A ring is wanted to hold the tool flange's bearing in a robot's wrist and to carry its seal. Zero is the wrist's lower face, with levels positive downward. The bearing's outer ring has an 86 mm diameter and its face lies at −2.4, inside the wrist. Only its outermost few millimetres may be touched. The flange passes through the middle: 75 mm across from −2.4 to −0.9, and 70 mm below that, where the seal, 70 × 78 × 5, runs. Eight M3 threads lie on a 96 mm circle, the first 22.5° from the wrist's front, where the flange's own mark stands when its axis is at zero. The wrist is 106 mm wide, and tools start at level 8.6. The load can tilt the bearing with 51 N m. Grit reaches this face. We need 1,500 a year.

The ring must clamp the bearing and not merely rest on the wrist. Its spigot is therefore 2.5 mm high where the recess is 2.4, leaving 0.1 mm open under the flange when the screws pull. A thin bead of liquid gasket round the spigot, inside the screws, closes that gap to grit. The spigot is 85.9 mm across, so the bearing's seat in the wrist centres it, and an 81 mm relief keeps it on the outer ring alone. The seal sits in a 78 mm bore, 6 mm deep from below. Behind it the hole narrows to 76.5 mm, which still passes the flange's 75 mm collar.

The body is 105 mm across and 5.5 mm thick, with the screw heads sunk. At 51 N m the worst screw carries 4 × 51 / (8 × 0.096) = 266 N, which is little for an M3. It is turned from 6061-T6 tube, drilled, tumbled and painted, on its rim and lower face only: a coat of 0.05 mm on the spigot would use up its play in the seat, and the seal's bore must stay bare too. A notch marks zero.

CAD program (CadQuery, mm):

```python
"""Twist retainer. Here z runs upward from the wrist's centre: the wrist's lower face, the brief's zero, lies at z = -88.4, and WRIST_LOW is the bearing's face."""

import cadquery as cq

LEAD = 0.5  # lead-in chamfer
WIDE_PLAY = 0.1  # off the spigot's diameter, so that it slips into the bearing's seat
MARK_DEEP = 1  # V notches that face each other across each joint when its axis stands at zero
CLEAR = {3: 3.4, 4: 4.5, 5: 5.5, 6: 6.6, 8: 9, 10: 11, 12: 13.5, 16: 18}
SINK = {3: 6.5, 4: 8, 5: 10, 6: 11, 8: 14.5, 10: 17.5, 12: 19.5}

WRIST_HALF = 53
WRIST_LOW = -86
TWIST_BEARING, TWIST_SEAL, TWIST_RETAINER_T, TWIST_RETAINER_PCD = (70, 86, 8), (70, 78, 5), 8, 96
TWIST_SPIGOT = 2.5
TWIST_SEAL_SEAT = WRIST_LOW - 2

TWIST_RETAINER_OUT = WRIST_LOW - TWIST_RETAINER_T
TWIST_SCREW_SEAT = TWIST_RETAINER_OUT + 3.2

outer_r = WRIST_HALF - 0.5
spigot_r = (TWIST_BEARING[1] - WIDE_PLAY) / 2
seal_r = TWIST_SEAL[1] / 2
lip_r = 76.5 / 2
relief_r = 81 / 2
shoulder = WRIST_LOW - TWIST_SPIGOT
lip_top = WRIST_LOW - 0.8

# The half section (radius, level), every outer corner with its lead-in; short steps get smaller ones
profile = [
    (outer_r - LEAD, TWIST_RETAINER_OUT),
    (outer_r, TWIST_RETAINER_OUT + LEAD),
    (outer_r, shoulder - LEAD),
    (outer_r - LEAD, shoulder),
    (spigot_r, shoulder),
    (spigot_r, WRIST_LOW - LEAD),
    (spigot_r - LEAD, WRIST_LOW),
    (relief_r + 0.32, WRIST_LOW),
    (relief_r, WRIST_LOW - 0.32),
    (relief_r, lip_top),
    (lip_r + 0.48, lip_top),
    (lip_r, lip_top - 0.48),
    (lip_r, TWIST_SEAL_SEAT + 0.3),
    (lip_r + 0.3, TWIST_SEAL_SEAT),
    (seal_r, TWIST_SEAL_SEAT),
    (seal_r, TWIST_RETAINER_OUT + LEAD),
    (seal_r + LEAD, TWIST_RETAINER_OUT),
]
retainer = cq.Workplane("XZ").polyline(profile).close().revolve(360, (0, 0), (0, 1))

# screws, with their heads sunk
retainer = (
    retainer.faces("<Z")
    .workplane(origin=(0, 0, 0))
    .polarArray(TWIST_RETAINER_PCD / 2, 22.5, 360, 8)
    .cboreHole(CLEAR[3], SINK[3], TWIST_SCREW_SEAT - TWIST_RETAINER_OUT)
)

# zero mark: a V notch that runs out through the rim, with a conical inner end
mark_start = seal_r + 2
mark_plane = cq.Workplane("YZ", origin=(mark_start, 0, TWIST_RETAINER_OUT))
notch = (
    mark_plane.polyline([(0, MARK_DEEP), (-2 * MARK_DEEP, -MARK_DEEP), (2 * MARK_DEEP, -MARK_DEEP)])
    .close()
    .extrude(WRIST_HALF + 1 - mark_start)
)
notch_end = (
    mark_plane.polyline([(0, MARK_DEEP), (0, -MARK_DEEP), (2 * MARK_DEEP, -MARK_DEEP)])
    .close()
    .revolve(180, (0, 0), (0, 1))
)

result = retainer.cut(notch.union(notch_end))
```
